- Turns the rotation of a hand-driven pinion into the travel of a tap changer's moving bar.
- Pinion: module 3, 23 teeth, 20° pressure angle, 20 mm wide, centred 13 above the bar's mid-height. Its upright axis is 55 in front of the bar's front face. At mid-travel one of its teeth points straight at the bar.
- Moving bar: phenolic laminate, 10 thick, 45 high.
- Travel: 73.5 mm each way from the middle.
- Load: 470 N along the bar (estimate), with 171 N pushing the teeth apart. Stops elsewhere take any abuse.
- Earthed shields stand 87 to each side of the pinion's axis. No metal may travel out past them towards the live phases.
- Fixed posts stand 26 in front of the bar's front face.
- The fitter must be able to find the middle position.
- Dried with the transformer, then oil at 110 °C.
- 300 a year.

At the end of travel the rack reaches 102 + 73.5 = 175.5 mm from the pinion's axis, far outside the shields at 87 mm. That rules out metal. Phenolic laminate insulates, and shrinks in drying like the bar it is glued to. The blank is sawn and the teeth are cut to the standard module.

The pitch line is 55 − 34.5 = 20.5 mm from the bar, and the tooth tips pass the posts with 2.5 mm to spare. The pinion dips into the rack over 20.3 mm to each side, so teeth are needed to 93.8 mm. The 21 gaps reach 97.7 mm, with one gap in the middle for the pinion's tooth.

The rack is 18 mm wide, inside the pinion's 20. One tooth loaded at its tip sees 470 × 6.75 / 166 = 19 MPa at the root.

Three 8.1 mm holes in the back take laminate dowels. If the glue let go, these would carry 470 / 150 = 3.1 MPa in shear. A dot on top marks the middle.

The model, in build123d:

```python
"""Rack. Teeth toward -y, pitch line on y = 0."""

import math
from build123d import *

SHAFT_Y = -5
MOVING_Y = 50
MODULE = 3
TEETH = 23
PRESSURE = 20
PITCH_R = MODULE * TEETH / 2
RACK_GAPS = 21
RACK_W = 18
DOWEL_HOLE = 8.1
DOWEL_DEPTH = 10.3
DOWEL_PITCH = 70
MARK_D, MARK_DEPTH, MARK_IN = 2, 1, 7  # dots on rack and pinion, which meet at the middle tap
RACK_L, RACK_BACK = 204, MOVING_Y - SHAFT_Y - PITCH_R


def point_of(d):
    """Length of a 118 degree drill's point."""
    return d / 2 / math.tan(math.radians(59))


def turned(outline):
    """A solid about Z from its half section, as (diameter, z)."""
    with BuildPart() as body:
        with BuildSketch(Plane.XZ):
            Polygon(*[(d / 2, z) for d, z in outline], align=None)
        revolve(axis=Axis.Z)
    return body.part


def drilled(d, depth, thread=None):
    """The room of a blind hole that runs down from z = 0; a thread stops short of the bottom."""
    mouth = [(d, 0)] if thread is None else [(thread, 0), (thread, 1.5 - depth), (d, 1.5 - depth)]
    return turned([(0, 0), *mouth, (d, -depth), (0, -depth - point_of(d))])


RACK_XS = (-DOWEL_PITCH, 0, DOWEL_PITCH)

lean, gap = math.tan(math.radians(PRESSURE)), math.pi * MODULE / 4
mouth, root = gap + MODULE * lean, gap - 1.25 * MODULE * lean
with BuildPart() as rack:
    with BuildSketch():
        with Locations((0, -MODULE)):
            Rectangle(RACK_L, RACK_BACK + MODULE, align=(Align.CENTER, Align.MIN))
        with GridLocations(math.pi * MODULE, 0, RACK_GAPS, 1):
            Polygon((-mouth, -MODULE), (mouth, -MODULE), (root, 1.25 * MODULE), (-root, 1.25 * MODULE), align=None, mode=Mode.SUBTRACT)
    extrude(amount=RACK_W / 2, both=True)
    with Locations(*[Plane((x, RACK_BACK, 0), z_dir=(0, 1, 0)) for x in RACK_XS]):
        add(drilled(DOWEL_HOLE, DOWEL_DEPTH), mode=Mode.SUBTRACT)
    with Locations((0, MARK_IN, RACK_W / 2)):
        add(drilled(MARK_D, MARK_DEPTH), mode=Mode.SUBTRACT)

result = rack.part
```
